A micro gearmotor lies on a flat 3 mm deck and drives an overhung robot wheel; this part must hold it there. Measured from the middle of the gearbox's front at deck level, the motor is 12 mm wide, 10 mm high and runs 23.6 mm back; its open gearbox has a 1 mm front plate and a second plate whose face is 4.2 mm back, with 2.4 mm free above the gears between them, and the deck has two M3 screw holes 14 mm back and 11.25 mm to either side. The wheel pushes up with as much as 3.6 N at 31 mm ahead of the gearbox and the motor can stall at 0.06 N m, all indoors, and 8,000 are needed a year.

The motor offers no screw holes toward the deck, so I clamp it from above with a saddle. At 8,000 a year the saddle is moulded, in acetal, which is tough and springs back.

The seat is 9.8 mm high for a 10 mm motor. Its feet start 0.2 mm off the deck, and the two screws draw them down, so the 2 mm roof presses on the motor. At the sides it has 0.15 mm of play at the top and a little more below, from the draft.

Friction alone shouldn't hold the motor lengthwise. A key 3 mm wide and 0.8 mm deep drops between the two gearbox plates and clears the gears by 1.6 mm.

The wheel tips the motor about its tail, which lifts the roof's front with 3.6 x (31 + 23.6) / 23.6 = 8.3 N. The saddle is 18 mm long and its screws are 4 mm from its rear edge, so the pair sees about 8.3 x 18 / 4 = 37 N, easy for M3.

The channel is open below and at both ends, so the mould needs no slides.

The model, in CadQuery:

```python
"""Motor bracket. Origin: level with the feet, under the middle of the gearbox's front; the shaft points to +x."""

from math import radians, tan
import cadquery as cq

M3_CLEAR = 3.4
MOTOR_W, MOTOR_H = 12, 10
FRONT_PLATE_T = 1
MID_PLATE_AT = 4.2  # behind the front
DRAFT = 1
ROOT_R = 0.4
BRACKET_L, BRACKET_W, ROOF_T = 18, 16, 2
BRACKET_END_DRAFT = 3
BRACKET_EDGE_R = 0.8
SEAT_PLAY, SEAT_DRAFT = 0.15, 0.5  # the seat for an N20 gearmotor
PINCH = 0.2  # the feet stand this far off the deck until the screws draw them down and spring the roof over the motor
SEAT_H = MOTOR_H - PINCH
BRACKET_H = SEAT_H + ROOF_T
EAR_R, EAR_T, EARS_APART, EAR_BACK = 3.5, 2.5, 22.5, 14
KEY_W, KEY_H, KEY_PLAY = 3, 0.8, 0.1  # one key in the middle of the roof drops between the gearbox plates, clear of the gears either way up
EAR_SPOTS = [(-EAR_BACK, side * EARS_APART / 2) for side in (-1, 1)]


def motor_seat():
    """The channel through the bracket, open at both ends and underneath."""
    top = (MOTOR_W + SEAT_PLAY) / 2
    bottom = top + SEAT_H * tan(radians(SEAT_DRAFT))
    return (
        cq.Workplane("YZ")
        .polyline([(-bottom, 0), (bottom, 0), (top, SEAT_H), (-top, SEAT_H)])
        .close()
        .extrude(-BRACKET_L)
        .edges("|X and >Z")
        .fillet(ROOT_R)
    )


def bracket_saddle():
    bottom = BRACKET_W / 2
    top = bottom - BRACKET_H * tan(radians(DRAFT))
    end = BRACKET_H * tan(radians(BRACKET_END_DRAFT))
    side_view = (
        cq.Workplane("XZ")
        .polyline([(-BRACKET_L, 0), (0, 0), (-end, BRACKET_H), (end - BRACKET_L, BRACKET_H)])
        .close()
        .extrude(BRACKET_W, both=True)
    )
    return (
        cq.Workplane("YZ")
        .polyline([(-bottom, 0), (bottom, 0), (top, BRACKET_H), (-top, BRACKET_H)])
        .close()
        .extrude(-BRACKET_L)
        .intersect(side_view)
        .edges("not <Z")
        .fillet(BRACKET_EDGE_R)
    )


saddle, seat = bracket_saddle(), motor_seat()
ears = (
    cq.Workplane("XY")
    .center(-EAR_BACK, 0)
    .slot2D(EARS_APART + 2 * EAR_R, 2 * EAR_R, 90)
    .extrude(EAR_T, taper=DRAFT)
)
key = (
    cq.Workplane("XY")
    .workplane(offset=SEAT_H)
    .workplane(invert=True)
    .center(-(FRONT_PLATE_T + MID_PLATE_AT) / 2, 0)
    .rect(MID_PLATE_AT - FRONT_PLATE_T - 2 * KEY_PLAY, KEY_W)
    .extrude(KEY_H, taper=5 * DRAFT)
)
screw_holes = cq.Workplane("XY").pushPoints(EAR_SPOTS).circle(M3_CLEAR / 2).extrude(EAR_T)

result = (
    saddle.union(ears)
    .edges("|X")
    .edges(cq.selectors.BoxSelector((-BRACKET_L, -BRACKET_W, EAR_T - 0.1), (0, BRACKET_W, EAR_T + 0.1)))
    .fillet(ROOT_R)
    .cut(seat)
    .union(key)
    .cut(screw_holes)
)
```
